Two live bars end between the breaker columns of a panel board, and copper links carry on from there to the main breaker. This part covers that junction. Datum: x = 0 on the bars' middle plane, y = 0 at the columns' end, z = 0 on the insulating film over the steel pan.

- Bars: 4 thick, reaching y = 13, at z = 4.3 to 16.8 and 31.3 to 43.8.
- A cover strip's tongue, 4 wide, reaches y = 6 at z = 48 to 49.5 and must be held down.
- Links: beside the bars out to x = ±6, up to z = 41.3. Their tails are 11 x 4, centred on x = ±13.5, z = 24, and leave toward +y.
- The pan has M4 threads at x = ±25.5, y = 11.
- Room: earth bars at x = ±34, the main breaker at y = 25.5, a cover at z = 54.
- A 12 mm finger must not reach copper. Between copper and earthed metal: 6 mm of air, or a wall.
- It goes on after the copper, from the front.
- 3,000 a year.

Since the block is set down over finished copper, it is a cap that is open toward the pan. Its passages, one for the bars and the strip's tongue and two for the links, widen toward the open rim. Everything then pulls straight out of a two-part mould. I mould it in flame-retardant PC with 1.3 mm walls and 0.5° draft.

The height follows the copper. The body is 66 x 20 x 32.5. A hump 16 wide rises to 43 over the links' laps, and a narrow crest to 52 over the front bar and the strip's tongue.

The fixing screws are earthed. Each runs in a steel sleeve of 6 mm, which takes the screw's force past the plastic. From the sleeve to a link's edge is only 22.5 - 19 = 3.5 mm. So a barrier between them reaches down to the film. The roof is 2.4 thick, with a boss under each screw's seat to hold the sleeve upright.

CAD program (FreeCAD, mm):

```python
"""Feed block."""

import math

import FreeCAD as App
import Part
from FreeCAD import Vector

DRAFT = 0.5
SHUT_OFF = 3
PLAY = 0.1
BAR_T = 4
LINK_T = 4
LINK_W = 11
SHELL_H = 24
STRIP_T = 3
BLOCK_W, BLOCK_L, BLOCK_H, BLOCK_R, BLOCK_WALL = 66, 20, 32.5, 9, 1.3
BLOCK_SCREW_X, BLOCK_SCREW_Y, BLOCK_BORE, BLOCK_SINK = 25.5, 11, 10, 1
CREST_W, CREST_L, CREST_H, CREST_R = 7.8, 15, 52, 6
CREST_ROOM = 2 * SHELL_H + STRIP_T / 2 + PLAY
FEED_HUMP_W = 16
HUMP_H = 43
HUMP_R = 2
BLOCK_ROOF, BLOCK_BARRIER, LINK_WINDOW = 2.4, (20.4, 22), (LINK_W + 1.2, LINK_T + 0.8)
BLOCK_BOSS = 9
BLOCK_BOSS_H = 4
SLEEVE_D = 6
MAIN_POLE = 27


def outline(plan, inset, z):
    """A wire at the height z around a plan: X and Y ranges, then the radii of the corners at low and at high Y."""
    x0, x1, y0, y1, near, far = plan
    x0, x1, y0, y1 = x0 + inset, x1 - inset, y0 + inset, y1 - inset
    near = near - inset if near else 0
    far = far - inset if far else 0
    up = Vector(0, 0, 1)

    edges = [Part.makeLine(Vector(x0 + near, y0, z), Vector(x1 - near, y0, z))]
    if near:
        edges.append(Part.makeCircle(near, Vector(x1 - near, y0 + near, z), up, 270, 360))
    edges.append(Part.makeLine(Vector(x1, y0 + near, z), Vector(x1, y1 - far, z)))
    if far:
        edges.append(Part.makeCircle(far, Vector(x1 - far, y1 - far, z), up, 0, 90))
    edges.append(Part.makeLine(Vector(x1 - far, y1, z), Vector(x0 + far, y1, z)))
    if far:
        edges.append(Part.makeCircle(far, Vector(x0 + far, y1 - far, z), up, 90, 180))
    edges.append(Part.makeLine(Vector(x0, y1 - far, z), Vector(x0, y0 + near, z)))
    if near:
        edges.append(Part.makeCircle(near, Vector(x0 + near, y0 + near, z), up, 180, 270))
    return Part.Wire(edges)


def rect(x0, x1, y0, y1):
    (x0, x1), (y0, y1) = sorted((x0, x1)), sorted((y0, y1))
    return (x0, x1, y0, y1, 0, 0)


def drafted(plan, z0, z1, angle=DRAFT):
    """A prism with the mould's draft: full size at z0, smaller at z1."""
    inset = abs(z1 - z0) * math.tan(math.radians(angle))
    return Part.makeLoft([outline(plan, 0, z0), outline(plan, inset, z1)], True, True)


def drafted_disc(centre, diameter, z0, z1, angle=DRAFT):
    """The same for a round plan."""
    height = abs(z1 - z0)
    radius = diameter / 2
    return Part.makeCone(radius, radius - height * math.tan(math.radians(angle)), height,
                         Vector(centre[0], centre[1], z0), Vector(0, 0, z1 - z0))


def notch(plan, depth):
    """A notch through a moulding's wall: full size at its depth, it widens toward the parting at the angle of the mould's shut-off."""
    return drafted(plan, depth, 0, -SHUT_OFF)


def block_plan(inset=0):
    radius = BLOCK_R - inset
    return (inset - BLOCK_W / 2, BLOCK_W / 2 - inset, inset, BLOCK_L - inset, radius, radius)


def hump_plan(width, inset=0):
    return (inset - width / 2, width / 2 - inset, inset, CREST_L - inset, 0, HUMP_R - inset)


def crest(height, inset=0):
    """The ridge over the front bar, rounded off at its far end; with an inset, the room in it."""
    ridge = drafted(rect(inset - CREST_W / 2, CREST_W / 2 - inset, inset, CREST_L - inset), 0, height)
    far_edge = [e for e in ridge.Edges
                if e.BoundBox.ZMin > height - 0.1 and e.CenterOfMass.y > CREST_L - inset - 1]
    return ridge.makeFillet(CREST_R - inset, far_edge)


def block_outside(hump_w):
    """A block's body, hump and crest, with the seats of its screws sunk."""
    body = drafted(block_plan(), 0, BLOCK_H)
    body = body.multiFuse([drafted(hump_plan(hump_w), 0, HUMP_H), crest(CREST_H)]).removeSplitter()
    for x in (-BLOCK_SCREW_X, BLOCK_SCREW_X):
        body = body.cut(drafted_disc((x, BLOCK_SCREW_Y), BLOCK_BORE, BLOCK_H, BLOCK_H - BLOCK_SINK))
    return body


def block_window():
    """The slot for the bars and the centre strip's tongue."""
    return notch(rect(-BAR_T / 2 - PLAY, BAR_T / 2 + PLAY, -BLOCK_WALL, 2 * BLOCK_WALL), CREST_ROOM)


def link_windows():
    """The feed block's ways out for the main links."""
    width, height = LINK_WINDOW
    return [notch(rect(x - width / 2, x + width / 2, BLOCK_L - 2 * BLOCK_WALL, BLOCK_L + BLOCK_WALL), SHELL_H + height / 2)
            for x in (-MAIN_POLE / 2, MAIN_POLE / 2)]


def bus_block(hump_w):
    """A cap over the bars' ends, open toward the pan; Y = 0 faces the columns."""
    seat, ceiling = BLOCK_H - BLOCK_SINK, BLOCK_H - BLOCK_ROOF
    room = drafted(block_plan(BLOCK_WALL), 0, ceiling)
    room = room.multiFuse([
        drafted(hump_plan(hump_w, BLOCK_WALL), 0, HUMP_H - BLOCK_WALL),
        crest(CREST_ROOM, BLOCK_WALL),
    ]).removeSplitter()
    block = block_outside(hump_w).cut(room)
    for side in (-1, 1):  # a boss under each screw's seat holds its sleeve, and a barrier parts that from the copper
        screw = (side * BLOCK_SCREW_X, BLOCK_SCREW_Y)
        barrier = rect(*(side * x for x in BLOCK_BARRIER), BLOCK_WALL / 2, BLOCK_L - BLOCK_WALL / 2)
        block = block.fuse(drafted(barrier, ceiling, 0)).removeSplitter()
        block = block.fuse(drafted_disc(screw, BLOCK_BOSS, ceiling, ceiling - BLOCK_BOSS_H)).removeSplitter()
        block = block.cut(drafted_disc(screw, SLEEVE_D + 2 * PLAY, seat, ceiling - BLOCK_BOSS_H, -DRAFT))
    return block.cut(block_window())


block = bus_block(FEED_HUMP_W)
for window in link_windows():
    block = block.cut(window)

result = block.removeSplitter()
Part.show(result)
```
